Needed: the right-hand support of a tilting camera pod, hung under a drone's deck. Measure from the tilt axis at the pod's middle; x right as you face the nose, y aft, z up.

The deck is 1.1 mm thick, with its underside at z 10.8. It has a hole for a 1.4 mm screw, 5 mm long, from above at (15.1, 4.0) and a slot from x 14 to 17.1 and y −5.1 to 1.4. The pod's trunnion is 7.4 mm across, bored 5.4, and ends at x 14.4; the shoulder behind it is at x 12.8. From inside the trunnion comes the servo's shaft, 2.9 mm across with two flats 2.2 apart that face up and down, ending at x 16.5. The shaft must not turn in your part: the servo turns itself and the pod about it, through 90°, with up to 7 mN·m.

The pod weighs under 9 g. Parcels are dropped from 1 m. 100,000 a year.

The part is bearing, torque anchor and bracket in one, so I mould it in ABS as a round shell with a stem up to the deck. It is open toward the pod, has 1.1 mm walls and reaches from x 13 to 18.

A ring with a 7.7 mm bore surrounds the trunnion with 0.3 mm of running clearance. Inside it stands a 4.9 mm boss that enters the trunnion's bore. Its hole copies the shaft's two flats with 0.08 mm to spare, so the flats take the torque; glue removes the last play. The shaft thus fits closer than the ring and carries this side of the pod, under 0.05 N at rest; the ring catches the trunnion only when a shock pushes it 0.15 mm aside.

The stem is 13 mm long at the deck and holds a boss with a hole for the screw right through it, 4.6 mm long. One screw alone would let the cheek twist, so a tongue enters the deck's slot as well. The mould opens along x. The screw hole runs across that, which is why I accept one slide.

CAD program (CadQuery, mm):

```python
"""Right cheek. It holds the servo's shaft by its two flats; the left cheek, built when side is -1, leads the pod's cables up through the deck."""

import math
import cadquery as cq

WALL = 1.1
RIB = 1.0
DRAFT = 0.8
PLAY = 0.3                          # running clearance on a moulded diameter
SMALL_SCREW_PILOT = 1.1
DECK_Z = 28.3
TILT_AT = (0, -49.0, 17.5)
TRUNNION_D = 7.4
TRUNNION_BORE = 5.4
CHEEK_R, CHEEK_IN, CHEEK_OUT, STEM = 8.4, 13.0, 18.0, (-6.0, 7.0)
CHEEK_SCREW, CHEEK_HOLE = (15.1, 4.0), 4.8           # from the tilt axis
SPLINE_D = 2.9
SPLINE_FLAT = 2.2


def lean(height, angle=DRAFT):
    return abs(height) * math.tan(math.radians(angle))


def pin(d, x0, x1, angle):
    """A boss or hole on the tilt axis, of diameter d at x0; with a positive angle it widens toward x1."""
    return cq.Workplane(obj=cq.Solid.makeCone(
        d / 2, d / 2 + lean(x1 - x0, angle), x1 - x0, cq.Vector(x0, 0, 0), cq.Vector(1, 0, 0)
    ))


top, back = DECK_Z - TILT_AT[2], CHEEK_OUT - WALL


def cheek_body(depth=0.0):
    r = CHEEK_R - depth
    edge = 2.0 - depth
    disc = (
        cq.Workplane("XZ")
        .polyline([
            (CHEEK_IN, 0),
            (CHEEK_OUT - depth, 0),
            (CHEEK_OUT - depth, r - lean(CHEEK_OUT - CHEEK_IN)),
            (CHEEK_IN, r),
        ])
        .close()
        .revolve(360, (0, 0, 0), (1, 0, 0))
        .faces(">X").edges().fillet(edge)
    )
    stem = (
        cq.Workplane("YZ", origin=(CHEEK_IN, 0, 0))
        .moveTo(STEM[0] + depth, depth)
        .rect(STEM[1] - STEM[0] - 2 * depth, top - 2 * depth, centered=False)
        .extrude(CHEEK_OUT - 0.3 - depth - CHEEK_IN, taper=0.6)
    )
    return disc.union(stem)


def spline_shaft(x0, x1, more=0.0):
    """The servo's output: 2.9 mm with two flats"""
    flats = cq.Workplane("YZ", origin=(x0, 0, 0)).rect(4, SPLINE_FLAT + more).extrude(x1 - x0)
    return (
        cq.Workplane("YZ", origin=(x0, 0, 0))
        .circle((SPLINE_D + more) / 2)
        .extrude(x1 - x0)
        .intersect(flats)
    )


part = cheek_body().cut(cheek_body(WALL))

# bearing ring, screw boss and locating tongue
part = part.union(pin(TRUNNION_D + PLAY + 1.9, CHEEK_IN, back + 0.2, DRAFT))
part = part.cut(pin(TRUNNION_D + PLAY, CHEEK_IN, back, -0.6))
screw_boss = (
    cq.Workplane("ZY", origin=(back, 0, 0))
    .moveTo(top - 4.6, CHEEK_SCREW[1] - 1.7)
    .rect(4.1, STEM[1] - 0.5 - (CHEEK_SCREW[1] - 1.7), centered=False)
    .extrude(back - CHEEK_IN, taper=DRAFT)
)
screw_hole = (
    cq.Workplane("XY", origin=(*CHEEK_SCREW, top - CHEEK_HOLE))
    .circle(SMALL_SCREW_PILOT / 2)
    .extrude(CHEEK_HOLE)
)
tongue = (
    cq.Workplane("XY", origin=(14.1, STEM[0] + 1, top - 0.5))
    .box(CHEEK_OUT - 1 - 14.1, 1.1, RIB + 0.5, centered=False)
)
part = part.union(screw_boss).cut(screw_hole).union(tongue)

part = part.union(pin(TRUNNION_BORE - 0.5, CHEEK_IN, back + 0.2, 0.6))
part = part.cut(spline_shaft(CHEEK_IN, back - 0.3, 0.08))

result = part
```
